This is the upper deck of a spraying drone's body. It ties four arms together and carries the electronics. Datum: the body's centre, x to the right as seen from the front, y to the tail.

- Arm bolts, M4: on each 45 degree diagonal, 120 and 160 mm out, 34 mm to either side.
- Struts, M4: (±150, ±52) and (±52, ±145). Posts, M3: (±40, ±21).
- Boxes taped on top: 46 x 72 at the centre, 40 x 54 at (-100, 0), 40 x 58 at (100, 0), 64 x 42 at (0, -102).
- Leads come up 58 mm from the centre on both axes, and at (0, ±152).
- After assembly a foam disc, squeezed to 47 mm across and 10 thick, goes down on edge across each diagonal, about 98 mm out.

At full thrust each arm pushes inward with 1.4 kN. The cover leaves 166 mm to the sides and 176 mm to the corner faces. It may get damp. We need 2,000 a year.

The plate is a flat compression member full of openings, so I laser cut it from 7075-T6 sheet and anodise it. At 1.5 mm thick, four bolts sharing 1.4 kN bear with 350 N / (4 x 1.5 mm) = 58 MPa each. Buckling is the greater risk, and the four inner posts hold the middle.

The outline is an octagon, 160 mm to its sides and 170 mm to its corner faces, which leaves 6 mm to the cover. On each diagonal a 56 x 48 mm slot passes the 47 mm foam disc and still leaves about 12 mm of metal to the nearest bolt hole. Four 56 x 22 mm slots let leads up between the boxes. Notches 30 mm wide and 12 mm deep serve the leads at nose and tail.

Behind the central box nothing is mounted, so an 84 x 44 mm slot there saves weight. About 15 mm of plate remains between it and its neighbours.

The model, in CadQuery:

```python
"""Upper plate."""

import math
import cadquery as cq

ARM_ANGLES = {"front right": 315, "front left": 225, "rear left": 135, "rear right": 45}
M3_CLEAR = 3.4
M4_CLEAR = 4.5
PLATE_T = 1.5
BODY_HALF, BODY_CORNER = 170, 180  # to a side and to a corner face of the octagon
UPPER_INSET, PLATE_FILLET = 10, 8
TRUSS_HALF = 52
SIDE_POST, END_POST = (150, TRUSS_HALF), (TRUSS_HALF, 145)
WINDOW_AT, WINDOW_SIZE = 58, (56, 22)       # cable ways in the upper plate
ACCESS_R, ACCESS_SIZE = 98, (56, 48)  # the arms' plugs and bungs go in through the upper plate
RELIEF_AT, RELIEF_SIZE = (0, 106), (84, 44)  # lightening hole behind the flight controller
NOTCH_W, NOTCH_DEPTH = 30, 12      # the leads of camera and status lamp rise to the deck here
BOARD_HOLES = (80, 42)
ROOT_BOLTS_X = (-60, -20)
ROOT_BOLT_Y = 34


def sin(angle):
    return math.sin(math.radians(angle))


def cos(angle):
    return math.cos(math.radians(angle))


def corners(x, y):
    return [(x, y), (-x, y), (-x, -y), (x, -y)]


def on_plate(x, y, angle):
    """A point of an arm root, seen on the plates."""
    return ((BODY_CORNER + x) * cos(angle) - y * sin(angle), (BODY_CORNER + x) * sin(angle) + y * cos(angle))


ROOT_HOLES = [on_plate(x, side * ROOT_BOLT_Y, angle) for angle in ARM_ANGLES.values() for x in ROOT_BOLTS_X for side in (-1, 1)]
POSTS = corners(*SIDE_POST) + corners(*END_POST)


def octagon(half, corner):
    flat = corner * math.sqrt(2) - half
    return [(half, flat), (flat, half), (-flat, half), (-half, flat), (-half, -flat), (-flat, -half), (flat, -half), (half, -flat)]


notches = (
    cq.Workplane("XY")
    .pushPoints([(0, BODY_HALF - UPPER_INSET), (0, UPPER_INSET - BODY_HALF)])
    .rect(NOTCH_W, 2 * NOTCH_DEPTH)
    .extrude(PLATE_T)
    .edges("|Z")
    .fillet(6)
)

plate = (
    cq.Workplane("XY")
    .polyline(octagon(BODY_HALF - UPPER_INSET, BODY_CORNER - UPPER_INSET))
    .close()
    .extrude(PLATE_T)
    .edges("|Z")
    .fillet(PLATE_FILLET)
    .cut(notches)
)

plate = (
    plate
    .polarArray(WINDOW_AT, 0, 360, 4)
    .slot2D(*WINDOW_SIZE, angle=90)
    .cutThruAll()
    .polarArray(ACCESS_R, 45, 360, 4)
    .slot2D(*ACCESS_SIZE)
    .cutThruAll()
    .pushPoints([RELIEF_AT])
    .slot2D(*RELIEF_SIZE)
    .cutThruAll()
    .pushPoints(ROOT_HOLES + POSTS)
    .circle(M4_CLEAR / 2)
    .cutThruAll()
    .rarray(*BOARD_HOLES, 2, 2)
    .circle(M3_CLEAR / 2)
    .cutThruAll()
)

result = plate
```
